Ten pieces a year are needed to join a sprung hinge of a pipe crawler to the motor that rolls the next module, with x running from the 3 mm hinge pin along the motor's axis. The motor's can, 12 mm high, 10 mm wide and 15 mm long, starts at x = 6.7 with a 5 mm boss and two solder tabs 7 mm apart behind it, and a metal arm 8 mm wide, lying 6.15 to 8.65 mm below the axis, starts there too and brings 0.57 Nm; the piece is used either way up, with the arm always below. At the hinge it fits a fork 24.2 mm high inside, stops a 3 mm thick, 53 degree wedge that points at the pin from 3.6 mm out at hinge angles of 0 and 75 degrees, and holds two coil springs of 1.3 mm wire and 6.3 mm least bore, whose legs push at x = 9.5, 11.35 mm above and below the middle.

Motor seat, hinge and stops meet in a few millimetres at ten pieces a year, so I sinter it in PA12 and ream the pin's hole.

The block is 16 x 24 mm and ends at x = 19.5. Its seat leaves 0.15 mm round the can for epoxy, which locks into two grooves. A slot above and one below the can let the clamp be used either way up. The arm is held over 12.8 mm, so its edge pressure is 6 x 570 / (2.5 x 12.8²) = 8 MPa.

Toward the pin, a 14 mm wide tail has slots for the tabs between standing side walls, and notches for their leads through one of these walls. A barrel of 5.6 mm carries the springs and runs on the pin with a 3.1 mm bore.

A 3 mm thick knuckle joins barrel and tail, and its shoulders stop the wedge. This is the thin spot, so gussets deepen it to 6 mm at the tail and the barrel's root has a radius. Posts in front of the spring legs make each leg take a pure couple.

CAD program (CadQuery, mm):

```python
"""Inner clamp."""

import math
import cadquery as cq

LINK_W = 9
INNER_TRAVEL = (0, 75)
GEARBOX_W = 12
GEARBOX_H = 10
END_BOSS_D = 5
TAB_APART = 7
TAB_L = 1.5
MOTOR_PLAY = 0.3  # in its printed pocket
LEAD_IN = 0.3
SLEEVE_D = 8
ARM_AT = (GEARBOX_W + MOTOR_PLAY) / 2
ARM_T = 2.5
BLOCK_X, BLOCK_W, BLOCK_H, BLOCK_EDGE = 9.5, 16, 24, 0.6
INNER_CLAMP_L = 19.5
TAIL_X, TAIL_W, TAIL_H = 4.7, 14, 21
TAB_RECESS = 0.5  # the motor's tabs and their sleeves end inside the tail, clear of the springs' coils
CAN_END_X = TAIL_X + TAB_RECESS + TAB_L
BOND_KEYS_X, BOND_KEY_W, BOND_KEY_DEPTH = (11.5, 15.5), 1.5, 0.6  # the epoxy locks into these grooves, the can's flutes and the arm's hole
TAB_SLOT_Z, TAB_SLOT_DEPTH, TAB_SLOT_W = (2.6, 5.2), 2.4, 8  # room for the sleeved joints, between the tail's side walls
LEAD_NOTCH_X, LEAD_NOTCH_Z, LEAD_NOTCH_W = 5.9, 3.8, 1.2  # a lead's way through the tail's +y wall
BOSS_GAP_W = 4  # the hole for the motor's boss opens into both slots this wide, which leaves no feather edge
KNUCKLE_R, KNUCKLE_T, KNUCKLE_CORE_R = 6, 3, 3.3
SHOULDER_ROOT_R = 0.6  # between the knuckle's core and its shoulders
GUSSET_H, SPRING_ROOM_R = 6, 5.2  # a gusset on each side ties the knuckle to the tail, clear of the springs' coils and legs
INNER_BARREL_D = 5.6
BARREL_H = 23.6
BARREL_FOOT_D = 6.4  # where the radius at its root runs out
BARREL_BORE_D = 3.1
WEB_X = 9
FINGER_SLOPE = LINK_W / 2 / WEB_X
LEG_POST_X, LEG_POST_W, LEG_POST_H, LEG_CHANNEL = 5.2, 3, 1.4, 1.5  # a post in front of each spring leg makes it take a pure couple


def polar(r, angle):
    return r * math.cos(math.radians(angle)), r * math.sin(math.radians(angle))


def box_from(x, length, width, height, z=0):
    """A box that starts at x and is centred on y = 0 and on z."""
    return cq.Workplane(origin=(x, 0, z)).box(length, width, height, centered=(False, True, True))


def can_section(room=0.0):
    """The N20's can, with that much room all round; its flats lie across the sketch's x."""
    return (
        cq.Sketch()
        .circle(GEARBOX_W / 2 + room)
        .rect(GEARBOX_H + 2 * room, 2 * GEARBOX_W, mode="i")
    )


length = INNER_CLAMP_L
travel = INNER_TRAVEL
barrel_d = INNER_BARREL_D

reach = 2 * KNUCKLE_R
flank = math.degrees(math.atan(FINGER_SLOPE))
low, high = 180 + travel[0] - flank, 180 + travel[1] + flank
seat, groove = can_section(MOTOR_PLAY / 2), can_section(MOTOR_PLAY / 2 + BOND_KEY_DEPTH)
slot_w, slot_h = SLEEVE_D + MOTOR_PLAY, 2 * (ARM_AT + ARM_T) + MOTOR_PLAY

body = (
    box_from(BLOCK_X, length - BLOCK_X, BLOCK_W, BLOCK_H)
    .faces(">X").edges().chamfer(BLOCK_EDGE)
    .union(box_from(TAIL_X, BLOCK_X - TAIL_X, TAIL_W, TAIL_H))
    # posts of the springs' legs
    .union(box_from(LEG_POST_X, BLOCK_X - LEG_CHANNEL - LEG_POST_X, LEG_POST_W, TAIL_H + 2 * LEG_POST_H))
)

corner = (TAIL_X, TAIL_W / 2)
touch = polar(KNUCKLE_R, math.degrees(math.atan2(corner[1], corner[0]) + math.acos(KNUCKLE_R / math.hypot(*corner))))
knuckle = (
    cq.Sketch()
    .circle(KNUCKLE_R)
    .polygon([(corner[0], -corner[1]), corner, touch, (touch[0], -touch[1]), (corner[0], -corner[1])])
    .polygon([(0, 0), polar(reach, low), polar(2 * reach, (low + high) / 2), polar(reach, high), (0, 0)], mode="s")
    .circle(KNUCKLE_CORE_R)
    .clean()
    .vertices(
        cq.selectors.NearestToPointSelector((*polar(KNUCKLE_CORE_R, low), 0))
        + cq.selectors.NearestToPointSelector((*polar(KNUCKLE_CORE_R, high), 0))
    )
    .fillet(SHOULDER_ROOT_R)
    .reset()
)
body = body.union(cq.Workplane(origin=(0, 0, -KNUCKLE_T / 2)).placeSketch(knuckle).extrude(KNUCKLE_T))

# gussets
gussets = (
    cq.Workplane(origin=(0, 0, -GUSSET_H / 2))
    .placeSketch(knuckle)
    .extrude(GUSSET_H)
    .intersect(
        cq.Workplane("XZ", origin=(0, TAIL_W, 0))
        .polyline([(0, -KNUCKLE_T / 2), (TAIL_X, -GUSSET_H / 2), (TAIL_X, GUSSET_H / 2), (0, KNUCKLE_T / 2)])
        .close()
        .extrude(2 * TAIL_W)
    )
    .cut(
        cq.Workplane(origin=(0, 0, -GUSSET_H))
        .pushPoints([polar(KNUCKLE_R, 180 + travel[1])])
        .slot2D(2 * KNUCKLE_R + 2 * SPRING_ROOM_R, 2 * SPRING_ROOM_R, 180 + travel[1])
        .extrude(2 * GUSSET_H)
    )
)
body = body.union(gussets)

body = (
    body.union(cq.Workplane().cylinder(BARREL_H, barrel_d / 2))
    .edges("%CIRCLE")
    .filter(lambda e: abs(e.radius() - barrel_d / 2) < 1e-4 and abs(e.Center().z) < KNUCKLE_T)
    .fillet((BARREL_FOOT_D - barrel_d) / 2)
    .cut(cq.Workplane().cylinder(2 * BARREL_H, BARREL_BORE_D / 2))
    .edges("%CIRCLE")
    .filter(lambda e: abs(e.radius() - BARREL_BORE_D / 2) < 1e-4)
    .chamfer(LEAD_IN)
)

# seat of the N20's can
body = body.cut(cq.Workplane("YZ", origin=(CAN_END_X, 0, 0)).placeSketch(seat).extrude(length))
body = body.newObject(body.faces(">X").val().innerWires()[0].Edges()).chamfer(LEAD_IN)

# a slot for the arm on each side of the can, as the clamp is used either way up
body = body.cut(box_from(CAN_END_X, length, slot_w, slot_h)).cut(
    cq.Workplane("ZY", origin=(length, 0, 0))
    .rect(slot_h + 2 * LEAD_IN, slot_w + 2 * LEAD_IN)
    .extrude(2 * LEAD_IN, taper=45)
)
for x in BOND_KEYS_X:
    start = x - BOND_KEY_W / 2
    body = body.cut(cq.Workplane("YZ", origin=(start, 0, 0)).placeSketch(groove).extrude(BOND_KEY_W))
    body = body.cut(box_from(start, BOND_KEY_W, slot_w + 2 * BOND_KEY_DEPTH, slot_h))

body = body.cut(
    cq.Workplane("YZ", origin=(TAIL_X, 0, 0)).circle((END_BOSS_D + MOTOR_PLAY) / 2).extrude(CAN_END_X - TAIL_X)
).cut(box_from(TAIL_X, CAN_END_X - TAIL_X, BOSS_GAP_W, TAB_APART))
for side in (1, -1):  # room for the motor's tabs
    body = body.cut(
        box_from(TAIL_X, TAB_SLOT_DEPTH, TAB_SLOT_W, TAB_SLOT_Z[1] - TAB_SLOT_Z[0], z=side * sum(TAB_SLOT_Z) / 2)
    )

# the leads leave them toward +y, as the hinge folds toward -y
body = body.cut(
    cq.Workplane("XZ")
    .pushPoints([(TAIL_X, LEAD_NOTCH_Z), (TAIL_X, -LEAD_NOTCH_Z)])
    .slot2D(2 * (LEAD_NOTCH_X - TAIL_X) + LEAD_NOTCH_W, LEAD_NOTCH_W)
    .extrude(-TAIL_W)
)

result = body
```
